This piece closes the underside of a hobby servo and supports its circuit board. Datum: centre of the plan, z up from the servo's base.

- Case above: seam at z 5.8, 66 x 30 mm. Its lip hangs 1 mm below the seam, 0.8 mm thick, set 0.9 mm in from the outside, and is interrupted at the screws and the lead.
- Six 2.2 mm screws enter from below at x ±30.1 and -11.1, y ±12.1. Heads are 4.2 mm across and 1.8 mm high, seated at z 1.3.
- Board: 61.4 x 25.4 mm, underside at z 3.1, notched 2.5 mm in radius round each screw. It is held down from above near both long edges at x 1 and 13.
- Solder tags reach down to z 2.4 at x -19, y ±7.5.
- A rubber lead grommet 7 mm wide rests on the rim at the middle of the +x end. Its two flanges, 8.6 mm wide and 1.8 mm apart, hang 0.8 mm below the seam, one outside the wall and one inside.
- It must come off again for service.
- Dust and petrol mist; 20,000 a year.

A shallow tray does the job, injection moulded in glass-filled nylon, which stands petrol and the clamping of six screws.

- The floor is 1.5 mm thick, so the solder tags clear it by 0.9 mm.
- Each screw passes through a post that rises to the seam. The clamping force therefore goes straight into the case above and does not bend the floor. Round each post a wider land stops at z 3.1 and carries the board.
- Four small ribs at x 1 and 13 support the board directly under the points where it is held down.
- A groove 1.2 mm deep takes the case's lip with 0.1 mm of play at its outer side. It stops short of the lead, where the full rim presses on the grommet.
- The screw heads lie in reliefs 1.3 mm deep that run out through the sides, and stand 0.5 mm proud of the base.
- A 5 mm wide notch in the rim at the end away from the lead takes a blade for opening.
- Sides draft 3°, and both ends are bevelled 15° toward the base.

CAD program (CadQuery, mm):

```python
"""Bottom cover."""

import math
import cadquery as cq

CASE_L = 66
CASE_W = 30
CORNER_R = 1.2
EDGE_R = 0.5
DRAFT = 0.5
WALL = 1.7
RIB = 1.1
Z_LOW_SEAM = 5.8
SEAM_BREAK = 0.15  # on the rim, so that the seam shows as a fine groove
LIP_T, LIP_H, LIP_PLAY = 0.8, 1.0, 0.1
BASE_DRAFT = 3
BASE_BEVEL_H, BASE_BEVEL = 3.4, 15  # both ends lean in toward the base
PRY_NOTCH_W, PRY_NOTCH_H = 5, 0.3
FLOOR = 1.5
RELIEF_R, RELIEF_H = 2.7, 1.3
SCREW_INSET = 2.9
SCREW_MID_X = -11.1
SCREW_CLEAR_D = 2.4
POST_R = 2.1
SCREW_X, SCREW_Y = CASE_L / 2 - SCREW_INSET, CASE_W / 2 - SCREW_INSET
CASE_SCREWS = [(x, y) for x in (-SCREW_X, SCREW_MID_X, SCREW_X) for y in (-SCREW_Y, SCREW_Y)]
Z_BOARD = 3.1
BOARD_RIB_X, BOARD_RIB_REACH = (1, 13), 1.6
RELIEF_NECK_W = 7
RELIEF_FLANGE = 0.8


def level(z):
    return cq.Workplane("XY", origin=(0, 0, z))


def lean(height, angle=DRAFT):
    """How far a drafted wall moves over a height."""
    return height * math.tan(math.radians(angle))


def case_outline(inset):
    """The case in plan, drawn in from its largest size."""
    return (
        cq.Sketch()
        .rect(CASE_L - 2 * inset, CASE_W - 2 * inset)
        .vertices()
        .fillet(CORNER_R if inset < LIP_T else EDGE_R)
    )


def screw_lands(radius):
    """A round land at each case screw that runs out through the nearest walls."""
    reach = 4 * radius + 2
    out = reach / 2 - radius
    corners = [
        (x + math.copysign(out, x), y + math.copysign(out, y))
        for x, y in CASE_SCREWS
        if x != SCREW_MID_X
    ]
    middles = [(x, y + math.copysign(out, y)) for x, y in CASE_SCREWS if x == SCREW_MID_X]
    return (
        cq.Sketch()
        .push(corners)
        .rect(reach, reach)
        .reset()
        .vertices()
        .fillet(radius)
        .reset()
        .push(middles)
        .slot(reach - 2 * radius, 2 * radius, 90)
        .reset()
    )


def seam_lip(play, depth):
    """The lip of the lower seam; it stops short of the screws and the lead."""
    return (
        level(Z_LOW_SEAM)
        .placeSketch(case_outline(WALL - LIP_T - play))
        .extrude(-depth)
        .cut(level(Z_LOW_SEAM).placeSketch(case_outline(WALL + 3 * play)).extrude(-depth))
        .cut(level(Z_LOW_SEAM).placeSketch(screw_lands(POST_R + 1 - 3 * play)).extrude(-depth))
        .cut(
            level(Z_LOW_SEAM)
            .center(CASE_L / 2, 0)
            .rect(4 * WALL, RELIEF_NECK_W + 4 * RELIEF_FLANGE - 6 * play)
            .extrude(-depth)
        )
    )


def end_bevels(inset):
    """The bottom cover's bevelled ends, drawn in side view and run across the case."""
    base_l = CASE_L - 2 * (lean(Z_LOW_SEAM - BASE_BEVEL_H, BASE_DRAFT) + lean(BASE_BEVEL_H, BASE_BEVEL) + inset)
    top_l = base_l + 2 * lean(Z_LOW_SEAM, BASE_BEVEL)
    return (
        cq.Workplane("XZ")
        .polyline([(-base_l / 2, 0), (base_l / 2, 0), (top_l / 2, Z_LOW_SEAM), (-top_l / 2, Z_LOW_SEAM)])
        .close()
        .extrude(CASE_W, both=True)
    )


# the tray, round the screw posts and the board's ledges
tray = (
    level(Z_LOW_SEAM)
    .placeSketch(case_outline(WALL))
    .extrude(FLOOR - Z_LOW_SEAM, taper=BASE_DRAFT)
    .intersect(end_bevels(FLOOR))
    .cut(level(0).placeSketch(screw_lands(RELIEF_R + RIB)).extrude(Z_BOARD, taper=DRAFT))
    .cut(level(Z_BOARD).placeSketch(screw_lands(POST_R)).extrude(Z_LOW_SEAM, taper=DRAFT))
    .cut(
        level(0)
        .pushPoints([(x, side * CASE_W / 2) for x in BOARD_RIB_X for side in (-1, 1)])
        .box(RIB, 2 * (WALL + BOARD_RIB_REACH), Z_BOARD, centered=(True, True, False))
    )
)

cover = (
    level(Z_LOW_SEAM)
    .placeSketch(case_outline(0))
    .extrude(-Z_LOW_SEAM, taper=BASE_DRAFT)
    .faces(">Z")
    .edges()
    .chamfer(SEAM_BREAK)
    .faces("<Z")
    .edges()
    .fillet(EDGE_R)
    .intersect(end_bevels(0))
    .cut(tray)
    .cut(seam_lip(LIP_PLAY, LIP_H + 2 * LIP_PLAY))
    .cut(level(0).placeSketch(screw_lands(RELIEF_R)).extrude(RELIEF_H, taper=BASE_DRAFT))
    .cut(
        level(Z_LOW_SEAM - PRY_NOTCH_H)
        .center(-CASE_L / 2, 0)
        .box(2 * WALL, PRY_NOTCH_W, PRY_NOTCH_H, centered=(True, True, False))
    )
    .cut(level(0).pushPoints(CASE_SCREWS).circle(SCREW_CLEAR_D / 2).extrude(Z_LOW_SEAM))
)

result = cover
```
